The isolation valve on our vacuum line is opened by air and shut by a spring. This housing covers both and stands on top of the valve.

Heights are from the face it stands on, a 90 mm disc. A plug 62.9 mm across rises 10 mm from that face, with an O-ring for a 63 mm bore. The piston, 62.8 mm across, has a similar O-ring. Its rim tops out at 24 mm with the valve shut and must be stopped after 16 mm of lift. The spring stands on that rim: 40 mm outside, 78 mm free length, 25 N/mm. It has to press with 300 N when shut. Four M4 x 35 screws, evenly spaced on an 81 mm circle, go through the housing's foot and the 16 mm disc into the valve's body. When they are undone, the spring must be slack before they let go.

Air at 0.5 MPa acts under the piston and lifts with 1.5 kN. Above the piston the air must come and go freely, but dust should stay out. When a neighbouring cover is removed it passes 115 mm above the datum, so everything on the housing must stay below that. Expect thousands of strokes a year and replacement of the seals. 60 a year.

Two bores do the work. The 63 mm bore runs up to 40 mm, where it steps in and stops the piston after its 16 mm. Above it a 42 mm bore gives the spring 1 mm of room all round. The spring must be 12 mm shorter than free to press with 300 N, so it is 66 mm long and its room ends at 90 mm. A 6 mm end makes the housing 96 mm tall, which leaves room below 115 mm for a small breather in the M5 hole on top.

The walls are 4 mm thick. Hoop stress is only 0.5 x 31.5 / 4 = 4 MPa, so 6061 aluminium is ample. It is turned, with foot and both bores cut in one chucking to keep them in line. Hard anodising, 25 µm thick, protects the bore from wear by the sliding seal.

The bore's mouth widens by 0.8 mm a side over 2 mm, so that it slips over the O-rings. Four M4 screws through the 90 mm foot share the 1.5 kN, 375 N each. With the foot 6 mm thick they reach 35 - 6 - 16 = 13 mm into the valve's body, so the spring's 12 mm is let out before they come free.

The model, in CadQuery:

```python
"""Valve cylinder."""

import cadquery as cq

CLEAR = {3: 3.4, 4: 4.5, 5: 5.5, 6: 6.6, 8: 9, 12: 13}
VALVE_LIFT = 16  # opens 1.6 times the area of the valve's own 40 mm bore
VALVE_D = 90
VALVE_PCD = 81
SEAL_LEAD = 0.8
SEAL_LEAD_L = 2
BONNET_T, BONNET_H = 16, 26  # the disc's face and the top of its plug, over the disc's underside
CYLINDER_BORE = 63
PISTON_GAP = 1
PISTON_T = 13
SPRING_D = 40
SPRING_L = 66
SPRING_PLAY = 1
CYLINDER_WALL, CYLINDER_END = 4, 6
PISTON_TOP = BONNET_H - BONNET_T + PISTON_GAP + PISTON_T  # over the cylinder's foot, with the valve shut
CYLINDER_H, SPRING_ROOM = PISTON_TOP + SPRING_L + CYLINDER_END, SPRING_D + 2 * SPRING_PLAY

bore, stop = CYLINDER_BORE / 2, PISTON_TOP + VALVE_LIFT

cavity = (
    cq.Workplane("XZ")
    .polyline([
        (0, 0),
        (bore + SEAL_LEAD, 0),
        (bore, SEAL_LEAD_L),
        (bore, stop),
        (SPRING_ROOM / 2, stop),
        (SPRING_ROOM / 2, CYLINDER_H - CYLINDER_END),
        (0, CYLINDER_H - CYLINDER_END),
    ])
    .close()
    .revolve(360, (0, 0, 0), (0, 1, 0))
)

cylinder = (
    cq.Workplane("XY")
    .circle(VALVE_D / 2)
    .extrude(CYLINDER_END)
    .faces(">Z").workplane()
    .circle(CYLINDER_BORE / 2 + CYLINDER_WALL)
    .extrude(stop)
    .faces(">Z").workplane()
    .circle(SPRING_ROOM / 2 + CYLINDER_WALL)
    .extrude(CYLINDER_H - CYLINDER_END - stop)
    .faces(">Z").edges().chamfer(2)
    .cut(cavity)
    .faces(">Z").workplane(origin=(0, 0, 0)).hole(5)  # for the breather
    .faces("<Z").workplane(origin=(0, 0, 0))
    .polarArray(VALVE_PCD / 2, 45, 360, 4)
    .hole(CLEAR[4], CYLINDER_END)
)

result = cylinder
```
